A lobby robot's battery lies on a tray in its base, whose lips stop it at front and back, and this part holds it down. The pack is 150 mm wide, 180 long and 80 high, and weighs 3.7 kg. Measured from the middle of its underside, the tray and the plate below offer four M4 threads at x ±88 and y ±18, under a seat level with the underside. The pack's plugs stand on its top from y = 51 to 59 and must stay free. A foam pad, 130 x 56 and 3 mm thick, goes between this part and the pack, and should be squeezed to about 2.1 mm. The worst load comes when the robot is laid down for transport and the pack's full 36 N hangs on the part. Dry indoor air; 300 a year.

The pack has to be held down and sideways, yet come out with four screws. A bridge bent from one strip of 2 mm galvanised steel does that, laser-cut and folded on a press brake, with no tool to pay for. It is 60 mm wide, so it covers the pad and ends at y = 30, well short of the plugs. Inside it measures 151 mm, which leaves 0.5 mm on each side of the pack. The underside of its top lies 82.1 mm above the tray: 80 for the pack and 2.1 for the squeezed pad, so the foam takes up the pack's tolerance. The feet reach out to 95 mm and have 4.5 mm holes. The bends have a 2 mm inside radius and end 5 mm before the screw heads. A load of 36 N is slight for this section. The zinc on the sheet is enough protection indoors.

The model, in build123d:

```python
"""Battery strap."""

import math
from collections import namedtuple
from build123d import *

SHEET = 2  # thickness of the strap's steel
PAD_T = 3
SQUEEZED = 0.7
CLEAR = {3: 3.4, 4: 4.5, 5: 5.5, 6: 6.6}
BATTERY = (150, 180, 80)
TRAY_W = 190
STRAP_W = 60
STRAP_GRID = (176, 36)


def cos(a):
    return math.cos(math.radians(a))


def tan(a):
    return math.tan(math.radians(a))


def grid(dx, dy, x=0, y=0):
    """The four corners of a rectangle of holes."""
    return [(x + i * dx / 2, y + j * dy / 2) for j in (-1, 1) for i in (-1, 1)]


DOWN = (0, 0, -1)
Bore = namedtuple("Bore", "at along d depth tap tap_depth ream sink", defaults=(0, 0, 0, 0))


def on(points, z):
    return [(x, y, z) for x, y in points]


def drilled(points, along, d, depth, sink=0):
    return [Bore(tuple(p), tuple(along), d, depth, sink=sink) for p in points]


def drill(holes):
    """Cuts holes into the part being built."""
    tools = []
    for h in holes:
        r, wide, cone = h.d / 2, (h.tap or h.ream or h.d) / 2, h.d / 2 / tan(59)
        step = -h.tap_depth if h.tap else 1 - h.depth if h.ream else -h.depth
        mouth = [(h.sink / 2 + 1, 1), (wide, wide - h.sink / 2)] if h.sink else [(wide, 0.2)]
        outline = [(0, mouth[0][1]), *mouth, (wide, step), *([(r, step), (r, -h.depth)] if wide > r else []), (0, -h.depth - cone)]
        tools.append(Plane(h.at, z_dir=-Vector(h.along)) * Solid.revolve(Face(Wire.make_polygon([(x, 0, z) for x, z in outline])), 360, Axis.Z))
    add(tools, mode=Mode.SUBTRACT)


def folded(plane, line, sheet=SHEET):
    """The section of a bracket from its middle line; bends have an inside radius of one thickness."""
    points = [Vector(p) for p in line]
    across = [Vector(0, 0, 1).cross((b - a).normalized()) * sheet / 2 for a, b in zip(points, points[1:])]
    shifts = [across[0], *((a + b) / (1 + cos(a.get_angle(b))) for a, b in zip(across, across[1:])), across[-1]]
    with BuildSketch(plane) as section:
        Polygon(*(p + s for p, s in zip(points, shifts)), *[p - s for p, s in zip(points, shifts)][::-1], align=None)
        for k in range(1, len(points) - 1):
            inward = shifts[k] if across[k - 1].cross(across[k]).Z > 0 else -shifts[k]
            fillet(section.vertices().sort_by_distance(points[k] + inward)[0], sheet)
            fillet(section.vertices().sort_by_distance(points[k] - inward)[0], 2 * sheet)
    return section.sketch


half, z, top = BATTERY[0] / 2 + 0.5 + SHEET / 2, SHEET / 2, BATTERY[2] + SQUEEZED * PAD_T + SHEET / 2
with BuildPart() as strap:
    extrude(folded(Plane.XZ, [(-TRAY_W / 2, z), (-half, z), (-half, top), (half, top), (half, z), (TRAY_W / 2, z)]), amount=STRAP_W / 2, both=True)
    drill(drilled(on(grid(*STRAP_GRID), SHEET), DOWN, CLEAR[4], 2 * SHEET))

result = strap.part
```
